This is the opening 200 mm of a 2 m folding rule (16 mm wide, 3 mm thick), carrying millimetre divisions on both edges of both faces and a 0.3 mm steel cap whose outer face is the zero, x = 0. The cap must lie flush; it spans the full width to x = 2.2, then narrows to a tongue on each face, 9.5 mm wide there and 5 mm wide at x = 5, with its tip bent 30° off vertical into the slat from x = 4.4. At the pivot, x = 200, a 35 mm long plate of 0.3 mm steel grips the underside between flanges 15.4 mm apart, with lips over 0.9 mm × 45° bevels, a 33.2 × 10.2 mm recess sunk 0.6 mm into the slat and four 1 mm claws, 1.25 mm deep, at ±5 and ±6.2 mm; above it a 5.4 mm washer pulls down with up to 83 N round a 3 mm shank, its seat 2.3 mm above the underside. The slat bends under 0.95 N m, in damp and dust, and 200,000 are needed a year.

Beech with the grain lengthwise is light, and at 16 × 3 mm it sees 950 / 24 = 40 MPa in the plain section. It is routed on both faces, then painted and varnished against damp.

The zero belongs to the cap, so the wood starts at x = 0.3. Each face has a 0.3 mm deep recess whose flanks hold the tongue sideways. The end edges are broken by 0.3 mm to clear the cap's bends. A 60° V-groove, 0.7 mm below the recess floor, takes the bent tip; its near wall starts at 4.4 mm and stops the cap from pulling off. Between the two grooves 1 mm of wood remains.

At the pivot the end is narrowed to 15.4 mm and bevelled, so the plate's flanges finish flush. The socket pocket is 0.6 mm deep and the washer's counterbore 0.7 mm, which leaves 1.7 mm between them. At 83 N the washer presses with 5.6 MPa. The end is an arc of 20 mm radius about the pivot, beyond the plate's 17.5 mm.

The part in CadQuery (millimetres):

```python
"""First slat."""

from math import radians, sqrt, tan
import cadquery as cq

PITCH = 200
WIDTH = 16
THICK = 3
OVERHANG = 20  # also the radius of a jointed end
BEVEL = 0.9  # 45 degree chamfer under the plates' lips
RUNOUT_X, RUNOUT_L = 19, 6  # from the pivot: where a narrowed end begins to widen, and over what length
POCKET_MARGIN = 0.75  # round the flat of a socket
SEAT_D, SEAT_DEPTH = 5.5, 0.7  # the washer's counterbore
PIVOT_HOLE_D = 3.2  # clears the 3 mm shank
VEE = 90
TICK_DEPTH = 0.15
TICK_LENGTH = {10: 4.5, 5: 3.8, 1: 3}  # by the millimetres that a tick stands for
SHEET = 0.3  # plates and caps
PLATE_BEND_R = 0.5  # the wood's edge is broken by as much
PLATE_L = 35
SOCKET_L, SOCKET_W, SOCKET_R = 32, 9, 1.5  # flat floor; walls at 45 degrees
EMBOSS_H = 0.6
CLAW_X, CLAW_Y = 5, 6.2  # lanced tabs that bite into the wood
CLAW_L, CLAW_W = 1.4, 1
PILOT_D = 0.85
CAP_BEND_R = 0.3  # the wood's edge is broken by as much
BAND = 2.2  # its reach at the slat's edges
TONGUE_REACH, TONGUE_ROOT_W, TONGUE_TIP_W = 5, 9.5, 5
RECESS_REACH, RECESS_R = 5.3, 2  # the flanks of the recess hold the tongue sideways
HOOK_X = 4.4
HOOK_LEAN = 30
GROOVE_L, GROOVE_DEPTH = 6, 0.7
GRIP_W = WIDTH - 2 * SHEET  # of the wood between a plate's flanges
RUNOUT_W = SHEET + BEVEL
GROOVE_X = HOOK_X + GROOVE_DEPTH * tan(radians(HOOK_LEAN))


def tick_step(x):
    return next(step for step in TICK_LENGTH if x % step == 0)


def tick_places(near_joint, far_joint):
    """The millimetres that a face shows: the top's counted from the end of the scale, the underside's from the pivot."""
    cap = int(BAND) + 1
    return range(int(PLATE_L / 2) + 1 if near_joint else cap, PITCH + OVERHANG - 1 if far_joint else PITCH - cap + 1)


def socket_outline(margin):
    """Length, width and corner radius of the socket's floor, grown by a margin all round."""
    return SOCKET_L + 2 * margin, SOCKET_W + 2 * margin, SOCKET_R + margin


def cap_side(reach):
    """One side of the cap in plan, from the end of the scale to where the tongue's flank has that reach."""
    taper = (TONGUE_ROOT_W - TONGUE_TIP_W) / 2 / (TONGUE_REACH - BAND)
    return [(0, WIDTH / 2), (BAND, WIDTH / 2), (BAND, TONGUE_ROOT_W / 2), (reach, TONGUE_ROOT_W / 2 - taper * (reach - BAND))]


def vee_cut(length, depth, angle=VEE):
    """A V-groove along y, centred on the origin, below z = 0."""
    half = depth * tan(radians(angle / 2))
    return (
        cq.Workplane("XZ", origin=(0, length / 2, 0))
        .polyline([(-half, 0), (0, -depth), (half, 0)])
        .close()
        .extrude(length)
    )


def plate_seat():
    """The room for a plate that lies on z = 0: narrowed and bevelled edges, a pocket, pilots and the claws' bites."""
    y = GRIP_W / 2
    outline = [(y - PLATE_BEND_R, 0), (y, -PLATE_BEND_R), (y, BEVEL - THICK), (y - BEVEL, -THICK), (WIDTH, -THICK), (WIDTH, 0)]
    edge = cq.Face.makeFromWires(cq.Wire.makePolygon([cq.Vector(RUNOUT_X, *point) for point in outline], close=True))
    narrowed = cq.Solid.extrudeLinear(edge, cq.Vector(-RUNOUT_X - OVERHANG, 0, 0))
    runout = cq.Solid.extrudeLinear(edge, cq.Vector(RUNOUT_L, RUNOUT_W, 0))
    edges = cq.Workplane(obj=narrowed).union(cq.Workplane(obj=runout)).mirror("XZ", union=True)

    length, width, radius = socket_outline(POCKET_MARGIN)
    pocket = cq.Workplane().rect(length, width).extrude(-EMBOSS_H).edges("|Z").fillet(radius)  # the socket's back bears on its floor

    claws = cq.Workplane(origin=(0, 0, SHEET / 2)).rarray(2 * CLAW_X, 2 * CLAW_Y, 2, 2).rect(SHEET, CLAW_W).extrude(-CLAW_L)
    pilots = (
        cq.Workplane(origin=(0, 0, SHEET / 2))
        .rarray(2 * CLAW_X, 2 * CLAW_Y, 2, 2)
        .circle(PILOT_D / 2)
        .extrude(-CLAW_L - SHEET / 2)
    )
    return edges.union(pocket).union(claws).union(pilots)


def cap_seat():
    """The room for one leg of a cap in the face z = 0; the end of the scale is x = 0."""
    side = cap_side(RECESS_REACH)
    return (
        cq.Workplane()
        .polyline([(x, -y) for x, y in side] + side[::-1])
        .close()
        .extrude(-SHEET)
        .edges("|Z")
        .edges(">X")
        .fillet(RECESS_R)
        .union(vee_cut(WIDTH, CAP_BEND_R).translate((SHEET, 0, -SHEET)))
        .union(vee_cut(GROOVE_L, SHEET + GROOVE_DEPTH, 2 * HOOK_LEAN).translate((GROOVE_X, 0, 0)))
    )


top, under = cq.Location((0, 0, THICK)), cq.Location((PITCH, 0, 0), (0, 1, 0), 180)
tick = {
    step: vee_cut(length, TICK_DEPTH).translate((0, (WIDTH - length) / 2, 0)).val()
    for step, length in TICK_LENGTH.items()
}
scales = (top, tick_places(False, True)), (under, tick_places(True, False))
ticks = [
    tick[tick_step(x)].moved(face * cq.Location((x, 0, 0), (0, 0, 1), edge))
    for face, places in scales
    for x in places
    for edge in (0, 180)
]

corner_x = PITCH + sqrt(OVERHANG**2 - (WIDTH / 2) ** 2)
wood = (
    cq.Workplane()
    .moveTo(SHEET, -WIDTH / 2)
    .lineTo(corner_x, -WIDTH / 2)
    .threePointArc((PITCH + OVERHANG, 0), (corner_x, WIDTH / 2))
    .lineTo(SHEET, WIDTH / 2)
    .close()
    .extrude(THICK)
    .faces(">Z")
    .workplane(origin=(PITCH, 0, 0))
    .cboreHole(PIVOT_HOLE_D, SEAT_D, SEAT_DEPTH)
    .cut(plate_seat().val().moved(under))
    .cut(cap_seat().translate((0, 0, THICK)))
    .cut(cap_seat().rotate((0, 0, 0), (1, 0, 0), 180))
    .cut(cq.Compound.makeCompound(ticks))
)

result = wood
```
